- Shell of a robot's two-gripper tool; houses valves and electronics. 400 a year, as light as practical.
- Datum: middle of the top face; x across, y to the back, depth downward.
- Robot adapter on top: M6 screws at x ±45, y ±25; 4 mm pins at x ±45, y 5.
- Two tool faces, each sloping 45°, centres at x ±33.65, depth 48.64. On each, (along slope, y): M4 screws at (±9, ±17.7) and (±17.7, ±9); 2.5 mm air outlets at (±12.5, 0); 3 mm pins at (±22.5, 4.5).
- A valve block, 86 × 59 × 31.5 mm, enters from one end and bears 9 mm behind both faces, held by M3 screws at (±19.5, 0).
- Its 19.6 × 31.5 mm foot leaves through the bottom, centred at y 1.25, with a 1 mm sealing ring that enters from inside.
- Covers at y ±35: M4 screws at x ±51.3, depth 6, and x 0, depth 66.3.
- A rating label, 68 × 11.5 × 0.25 mm, lies sunk in the upright at x 57.3, centred at y 0, depth 14.5.
- Load: 200 N or 6 N m on either face. Coolant spray.

The tool must be light, yet carry threads on five faces. A solid block of this outline weighs 1.1 kg, so I mill 6061-T6 hollow from both open ends, which also lets the valve block in. Four hundred a year does not pay for a casting die.

Walls are 2.5 mm. More metal stays where something is fastened or sealed: 9 mm under the tool faces for M4 threads 7 mm deep, and 13 mm corner rails for M6 threads 10 mm deep. Channels 0.4 mm deep leave 2.1 mm in the uprights. If one of them took all 200 N, 38 mm from the face's centre, it would see 200 × 38 / (70 × 2.1² / 6) = 148 MPa; 6 N m gives 117 MPa. The yield is about 270 MPa.

The bottom window is 0.1 mm larger a side than the foot. Inside, it flares at 14°, so the foot's ring is squeezed gradually and never meets a square edge. Clear anodising protects against coolant.

CAD program (CadQuery, mm):

```python
"""Body."""

from math import cos, radians, sin, sqrt, tan
import cadquery as cq

M2_5 = (2.5, 0.45)
M3 = (3, 0.5)
M4 = (4, 0.7)
M6 = (6, 1)
CLEAR = {M2_5: 2.9, M3: 3.4, M4: 4.5, M6: 6.6}
PRESS, SLIP = 0.02, 0.02  # a hole that holds its dowel is reamed this much under, the mating one this much over
AIR_D = 2.5
DOWEL_D = 3
DOWEL_DEEP = 4.2
FACE_X, FACE_Z, FACE_ANGLE = 33.65, 48.64, 45
UPRIGHT, FLAT, CORNER_R, EDGE_R, DEPTH = 25, 20, 6, 2.5, 70
HALF_W, HEIGHT = FACE_X + FACE_Z - UPRIGHT, FACE_X + FACE_Z - FLAT / 2
WALL, SEAT, SEAT_HALF, ROOM_R = 2.5, 9, 21.5, 4.8  # thin wall, the thick seats under the tool faces
SEAT_END, SEAT_GAP, KEEL_X, KEEL_TOP = 24.5, 5, 11.8, 63.3
RAIL_X, RAIL_DEEP, RAIL_BEVEL = 39.5, 13, 2.7  # corner rails for the coupler and cover screws
FACE_THREADS = [(a * x, b * y) for x, y in ((9, 17.7), (17.7, 9)) for a in (1, -1) for b in (1, -1)]
FACE_TAP = 7.05
OUTLETS = [(-12.5, 0), (12.5, 0)]  # A opens, B closes
FLUSH_SCREWS = [(-19.5, 0), (19.5, 0)]
FLUSH_SINK = 0.25
FLUSH_CONE = 6.3
FACE_DOWELS, SPARE_HOLES, SPARE_DEEP = [(-22.5, 4.5), (22.5, 4.5)], [(-4, -22.5), (-4, 22.5)], 1.5
TOP_SCREWS, TOP_TAP = [(x, y) for x in (-45, 45) for y in (-25, 25)], 10.1
TOP_DOWELS, TOP_DOWEL_D, TOP_DOWEL_L = [(-45, 5), (45, 5)], 4, 12  # off the middle, so that the unit fits one way only
RECESS_W, RECESS_DOWN, RECESS_DEEP = 13.5, 14.5, 0.4  # a channel with bevelled edges from cover to cover
SCREW_INSET = 6
COVER_SCREWS = [(SCREW_INSET - HALF_W, -SCREW_INSET), (HALF_W - SCREW_INSET, -SCREW_INSET), (0, SCREW_INSET - HEIGHT)]
COVER_TAP = 8.4
FRONT, BACK = -14.5, 17  # the manifold's ends along y
FOOT_W = 19.6
FOOT_R = 5
FOOT_PLAY = 0.1
FLARE_LOW, FLARE_TOP, FLARE_ANGLE = 65.3, 61, 14  # the window for the foot widens inward, and leads its seal in


def tool_face(side):
    """Tool face 1 (side -1) or 2 (side 1) in the body's coordinates; z points to the gripper."""
    return cq.Plane(cq.Location((side * FACE_X, 0, -FACE_Z), (0, side * (180 - FACE_ANGLE), 0)))


def slope(along, under):
    """(x, z) of the place that lies so far up a tool face from its centre, and so far under it."""
    c, s = cos(radians(FACE_ANGLE)), sin(radians(FACE_ANGLE))
    return FACE_X + along * c - under * s, -FACE_Z + along * s + under * c


def end(y, way):
    """A face at y that looks to the back (1) or the front (-1)."""
    return cq.Plane(origin=(0, y, 0), xDir=(-way, 0, 0), normal=(0, way, 0))


def shape(corners):
    """A polygon; a third number rounds that corner."""
    points = [c[:2] for c in corners]
    sketch = cq.Sketch().polygon([*points, points[0]])
    for c in corners:
        if len(c) > 2:
            nearest = cq.selectors.NearestToPointSelector((c[0], c[1], 0))
            sketch = sketch.reset().vertices(nearest).fillet(c[2])
    return sketch.reset()


def both_sides(half):
    return [*half, *[(-c[0], *c[1:]) for c in reversed(half)]]


def spun(profile):
    """A solid of revolution about z from (radius, z) corners."""
    return cq.Workplane("XZ").polyline(profile).close().revolve(360, (0, 0, 0), (0, 1, 0))


def core(thread):
    return round(thread[0] - thread[1], 2 if thread[0] < 3 else 1)


def drill_depth(thread, depth):
    return depth + 1.5 * thread[1] + 0.05


def tools_at(plane, points, profile):
    tool = spun(profile).val()
    return cq.Workplane(plane).pushPoints(points).eachpoint(lambda loc: tool.moved(loc), True)


def drilled(plane, points, d, depth):
    return tools_at(plane, points, [(0, 0), (0, -depth), (d / 2, -depth), (d / 2, 0)])


def tapped(plane, points, thread, depth, flat=False):
    r, deep = core(thread) / 2, drill_depth(thread, depth)
    tip = deep + (0 if flat else r * tan(radians(20)))
    return tools_at(plane, points, [(0, 0), (0, -tip), (r, -deep), (r, -depth), (thread[0] / 2, -depth), (thread[0] / 2, 0)])


def reamed(plane, points, d, depth):
    r = d / 2
    floor = [(0, -depth - 0.5), (r - 0.1, -depth - 0.5), (r - 0.1, -depth), (r, -depth)]
    return tools_at(plane, points, [(0, 0), *floor, (r, -0.3), (r + 0.3, 0)])


def countersunk(plane, points, d, head, depth):
    return tools_at(plane, points, [(0, 0), (0, -depth), (d / 2, -depth), (d / 2, (d - head) / 2), (head / 2, 0)])


def wedge_outline():
    """The six-sided front outline."""
    reach = FACE_X + FACE_Z
    return both_sides([(reach - HEIGHT, -HEIGHT, EDGE_R), (HALF_W, HALF_W - reach, EDGE_R), (HALF_W, 0, CORNER_R)])


def body_room(seats):
    x, reach = HALF_W - WALL, FACE_X + FACE_Z - WALL * sqrt(2)
    rail = [(x, x - reach, ROOM_R), (x, -RAIL_DEEP, ROOM_R), (RAIL_X + RAIL_BEVEL, -RAIL_DEEP), (RAIL_X, RAIL_BEVEL - RAIL_DEEP), (RAIL_X, -WALL, ROOM_R)]
    if not seats:
        return both_sides([(reach - KEEL_TOP, -KEEL_TOP, ROOM_R), *rail])
    keel = [(KEEL_X, -KEEL_TOP, ROOM_R), (KEEL_X, KEEL_X + SEAT * sqrt(2) - FACE_X - FACE_Z)]
    gap = [slope(-SEAT_GAP, SEAT), (*slope(-SEAT_GAP, WALL), ROOM_R), (*slope(SEAT_GAP, WALL), ROOM_R), slope(SEAT_GAP, SEAT)]
    return both_sides([*keel, *gap, slope(SEAT_END, SEAT), (*slope(SEAT_END, WALL), ROOM_R), *rail])


def foot_outline(z, grow=0.0):
    outline = cq.Sketch().rect(FOOT_W + 2 * grow, BACK - FRONT + 2 * grow).vertices().fillet(FOOT_R + grow).reset()
    return cq.Workplane("XY", origin=(0, (FRONT + BACK) / 2, z)).placeSketch(outline)


def label_place(way):
    return cq.Plane(origin=(way * (HALF_W - RECESS_DEEP), 0, -RECESS_DOWN), xDir=(0, 0, 1), normal=(0, way, 0))


channel = both_sides([(RECESS_W / 2, 0), (RECESS_W / 2 + RECESS_DEEP, RECESS_DEEP)])

body = cq.Workplane("XZ").placeSketch(shape(wedge_outline())).extrude(DEPTH / 2, both=True)
body = body.cut(cq.Workplane("XZ").placeSketch(shape(body_room(True))).extrude(DEPTH / 2, both=True))
for way in (-1, 1):
    room = cq.Workplane("XZ", origin=(0, way * SEAT_HALF, 0)).placeSketch(shape(body_room(False))).extrude(-way * DEPTH / 2)
    label = cq.Workplane(label_place(way)).polyline(channel).close().extrude(DEPTH / 2, both=True)
    body = (
        body.cut(room)
        .cut(tapped(end(way * DEPTH / 2, way), COVER_SCREWS, M4, COVER_TAP))
        .cut(label)
    )

body = (
    body.cut(foot_outline(-HEIGHT, FOOT_PLAY).extrude(HEIGHT + slope(-SEAT_END, SEAT)[1] + 2))
    .cut(foot_outline(-FLARE_LOW, FOOT_PLAY).extrude(FLARE_LOW - FLARE_TOP, taper=-FLARE_ANGLE))
    .cut(tapped("XY", TOP_SCREWS, M6, TOP_TAP, flat=True))
    .cut(reamed("XY", TOP_DOWELS, TOP_DOWEL_D - PRESS, TOP_DOWEL_L / 2 + 0.2))
)

for side in (-1, 1):
    face = tool_face(side)
    body = (
        body.cut(tapped(face, FACE_THREADS, M4, FACE_TAP, flat=True))
        .cut(drilled(face, OUTLETS, AIR_D, SEAT))
        .cut(countersunk(face, FLUSH_SCREWS, CLEAR[M3], FLUSH_CONE + 2 * FLUSH_SINK, SEAT))
        .cut(reamed(face, FACE_DOWELS, DOWEL_D + SLIP, DOWEL_DEEP))
        .cut(drilled(face, SPARE_HOLES, DOWEL_D, SPARE_DEEP))
    )

result = body
```
